A servo motor's encoder sits behind its rear bracket and needs a removable, watertight cover that also carries the signal connector. Distances run rearwards from the joint face, and from the shaft axis.
- The bracket has a centring ring 71.92 mm across and 5.5 high, and four M3 threads on a 100 circle at 30, 120, 210 and 300 degrees.
- Seal: O-ring of 1.5 mm cord, 72 inside.
- Inside: encoder 56 across, reaching 27 with its screws; its plug and wire loop reach 32. Two screw heads reach radius 34.3 at depth 11.
- Connector: upright, centre 24 behind the joint and 20 to one side; 24 mm square flange, four M2.5 screws on an 18 square, body 14 across, solder cups 11 below the flange.
- The cover must come off by hand tools despite the O-ring's grip.
- Length at most 40. Wet, oily workshop. 10,000 a year.

A thin cup with a solid connector seat and threads suits pressure die casting in A380. The joint, bore, seat, holes and notches are then machined.

The cup is 36 mm long with a 2.5 mm end wall, which leaves 33.5 mm inside for the 32 mm wire loop. Its bore is 72 mm at the mouth. The O-ring groove is cut 1.15 mm into that bore; with the ring's 0.04 mm of radial play, the cord is squeezed by 21 percent. More than 2 mm of wall remains outside the groove.

The connector stands on a pedestal 43 mm above the axis. Its cups then end more than 30 mm up, clear of the 28 mm encoder radius. Four ears, 13 mm high, take the screws outside the seal. Under two opposite ears a notch 1.5 mm high takes a screwdriver; it lies outside the O-ring, so prying cannot scratch the sealing face. The sides taper so that the casting leaves its die.

The model, in FreeCAD:

```python
"""Encoder cover.

The joint face is z = 0 and the cover reaches rearwards to -z; the shaft axis is the z axis and +y is up.
Angles run from +x, the connector's side, towards +y. Names ending in _Z are stations from the motor's
front flange, where the joint face lies at -124."""

import math
import FreeCAD as App
import Part
from FreeCAD import Vector

FLANGE = 180
BODY_END_Z = -124
COVER_END_Z = -160
STOCK = 0.6
DRAFT = 1
LEAD = 0.5  # lead-in chamfers
GLAND_W, GLAND_DEEP, GLAND_AT = 2, 1.15, 1.5  # grooves for 1.5 mm O-rings
M3_HOLE = 3.4
RING_R = 36
RING_H = 5.5
COVER_SCREW_R, COVER_SCREW_ANGLE = 50, 30
COVER_L = BODY_END_Z - COVER_END_Z
COVER_R, COVER_END_R, COVER_WALL = 39.5, 37.6, 2.5
EAR_R, EAR_H = 4.2, 13
PRY_R, PRY_W, PRY_H = 43.5, 6, 1.5  # notches under two ears, outside the O-ring
PEDESTAL, PEDESTAL_X, PEDESTAL_TOP = 24, 20, 43  # carries the encoder receptacle
PEDESTAL_BLEND = 2
SIGNAL_Z = -148
SIGNAL_HOLE = 15
SIGNAL_HOLES = 18
M2_5_THREAD, M2_5_DRILL = 5.5, 7
ORIGIN, X_AXIS, Y_AXIS, Z_AXIS = Vector(0, 0, 0), Vector(1, 0, 0), Vector(0, 1, 0), Vector(0, 0, 1)


def tan(degrees):
    return math.tan(math.radians(degrees))


def polar(radius, degrees):
    return radius * math.cos(math.radians(degrees)), radius * math.sin(math.radians(degrees))


def circle_of(radius, count, start):
    return [polar(radius, start + 360 * k / count) for k in range(count)]


def square_of(side):
    return [(x * side / 2, y * side / 2) for x, y in ((1, 1), (-1, 1), (-1, -1), (1, -1))]


def outline(points, placement):
    """A closed figure through (u, v) or (u, v, corner radius)."""
    corners = [Vector(p[0], p[1], 0) for p in points]
    bends = []
    for k, (u, v, *radius) in enumerate(points):
        corner = corners[k]
        if not radius:
            bends.append((corner, None, corner))
            continue
        r = radius[0]
        before = (corners[k - 1] - corner).normalize()
        after = (corners[(k + 1) % len(corners)] - corner).normalize()
        half = before.getAngle(after) / 2
        reach = r / math.tan(half)
        inward = (before + after).normalize()
        middle = corner + inward * (r / math.sin(half) - r)
        bends.append((corner + before * reach, middle, corner + after * reach))
    edges = []
    for k, (start, middle, end) in enumerate(bends):
        if middle is not None:
            edges.append(Part.Arc(start, middle, end).toShape())
        edges.append(Part.LineSegment(end, bends[(k + 1) % len(bends)][0]).toShape())
    wire = Part.Wire(edges)
    wire.Placement = placement
    return wire


def section(points):
    """Half a round piece, through (radius, z) or (radius, z, corner radius)."""
    return Part.Face(outline(points, App.Placement(ORIGIN, App.Rotation(X_AXIS, 90))))


def level(y, x=0, z=0):
    """A placement that looks up, at height y over (x, z)."""
    return App.Placement(Vector(x, y, z), App.Rotation(X_AXIS, -90))


def blind_hole(d, thread, drill, pitch):
    """A tapped hole below z = 0: thread at its major diameter, core hole and drill point."""
    core = round(d - pitch + 0.01, 1) / 2
    profile = section([(0, 0), (d / 2, 0), (d / 2, -thread), (core, -thread), (core, -drill), (0, -drill - core * tan(20))])
    return profile.revolve(ORIGIN, Z_AXIS, 360)


def foot(side, size, *stations):
    """The blend between an upright flank and a cone, through stations of (z, the cone's radius, the flank's x)."""
    wires = []
    for z, radius, flank in stations:
        x = flank + side * size
        y = math.sqrt((radius + size) ** 2 - x**2)
        sunk = (radius - 1) / (radius + size)
        centre = Vector(x, y, z)
        across = Vector(-side, 0, 0)
        inward = Vector(-x, -y, 0).normalize()
        start = centre + across * (size + 0.1)
        middle = centre + (across + inward).normalize() * (size + 0.1)
        end = centre + inward * (size + 0.1)
        lines = Part.makePolygon([start, Vector(flank - side, y, z), Vector(flank - side, y * sunk, z), Vector(x * sunk, y * sunk, z), end])
        wires.append(Part.Wire(lines.Edges + [Part.Arc(end, middle, start).toShape()]))
    return Part.makeLoft(wires, True, True)


def ear_outline(radius, z):
    """The slot shape of an ear that points along +x."""
    inner, outer = COVER_SCREW_R - 20, COVER_SCREW_R
    a, b = Vector(inner, -radius, z), Vector(outer, -radius, z)
    c, d = Vector(outer, radius, z), Vector(inner, radius, z)
    return Part.Wire([
        Part.LineSegment(a, b).toShape(),
        Part.Arc(b, Vector(outer + radius, 0, z), c).toShape(),
        Part.LineSegment(c, d).toShape(),
        Part.Arc(d, Vector(inner - radius, 0, z), a).toShape(),
    ])


def cover_room():
    profile = section([(0, STOCK), (RING_R - 0.5, STOCK), (RING_R - 1.7, COVER_WALL - COVER_L, 1.5), (0, COVER_WALL - COVER_L)])
    return profile.revolve(ORIGIN, Z_AXIS, 360)


def cover_casting():
    middle, half = SIGNAL_Z - BODY_END_Z, PEDESTAL / 2
    profile = section([(0, STOCK), (COVER_R, STOCK), (COVER_END_R, -COVER_L, 1.5), (0, -COVER_L)])
    casting = profile.revolve(ORIGIN, Z_AXIS, 360)
    ear_end_r = EAR_R - (EAR_H + STOCK) * tan(DRAFT)
    ear = Part.makeLoft([ear_outline(EAR_R, STOCK), ear_outline(ear_end_r, -EAR_H)], True, True)
    ears = [ear.rotated(ORIGIN, Z_AXIS, COVER_SCREW_ANGLE + 90 * k) for k in range(4)]
    # pedestal of the encoder receptacle
    lean, levels = PEDESTAL * tan(DRAFT), []
    for y, front in ((PEDESTAL_TOP + STOCK, half + lean), (half + STOCK, half + lean + (PEDESTAL_TOP - half) * tan(2))):
        corners = [(half + lean, -front), (half, half, 1.5), (-half, half, 1.5), (-half - lean, -front)]
        levels.append(outline(corners, level(y, PEDESTAL_X, middle)))
    pedestal = Part.makeLoft(levels, True, True)
    cone, flank = (COVER_R - COVER_END_R) / (COVER_L + STOCK), PEDESTAL_X - half
    blend = foot(-1, PEDESTAL_BLEND, *[(z, COVER_R + cone * (z - STOCK), flank - (z + COVER_L) * tan(DRAFT)) for z in (middle + half, 1.5 - COVER_L)])
    casting = casting.multiFuse(ears + [pedestal, blend]).removeSplitter()
    casting = casting.cut(cover_room())
    depth = PEDESTAL + 4
    signal_hole = Part.makeCone(SIGNAL_HOLE / 2 - 0.5, SIGNAL_HOLE / 2 + 0.5, depth, Vector(PEDESTAL_X, PEDESTAL_TOP + STOCK - depth, middle), Y_AXIS)
    return casting.cut(signal_hole)


seat, groove = RING_H + LEAD, RING_R + GLAND_DEEP
gland = [(RING_R, -GLAND_AT), (groove, -GLAND_AT), (groove, -GLAND_AT - GLAND_W), (RING_R, -GLAND_AT - GLAND_W)]
cover = cover_casting()
joint = section([(0, 1), (FLANGE, 1), (FLANGE, 0), (RING_R + LEAD, 0), (RING_R, -LEAD), *gland, (RING_R, -seat), (0, -seat)])
cover = cover.cut(joint.revolve(ORIGIN, Z_AXIS, 360))
for x, y in circle_of(COVER_SCREW_R, 4, COVER_SCREW_ANGLE):
    cover = cover.cut(Part.makeCylinder(M3_HOLE / 2, COVER_L + 1, Vector(x, y, -COVER_L)))
notch = Part.makeBox(PRY_W, 3 * EAR_R, PRY_H, Vector(PRY_R - PRY_W / 2, -1.5 * EAR_R, -PRY_H))
for angle in (COVER_SCREW_ANGLE, COVER_SCREW_ANGLE + 180):
    cover = cover.cut(notch.rotated(ORIGIN, Z_AXIS, angle))
signal_z, facing = SIGNAL_Z - BODY_END_Z, PEDESTAL + 4
cover = cover.cut(Part.makeBox(facing, 2, facing, Vector(PEDESTAL_X - facing / 2, PEDESTAL_TOP, signal_z - facing / 2)))
hole = blind_hole(2.5, M2_5_THREAD, M2_5_DRILL, 0.45)
for u, v in square_of(SIGNAL_HOLES):
    place = level(PEDESTAL_TOP, PEDESTAL_X, signal_z) * App.Placement(Vector(u, v, 0), App.Rotation())
    cover = cover.cut(hole.transformed(place.toMatrix()))

result = cover.removeSplitter()
Part.show(result)
```
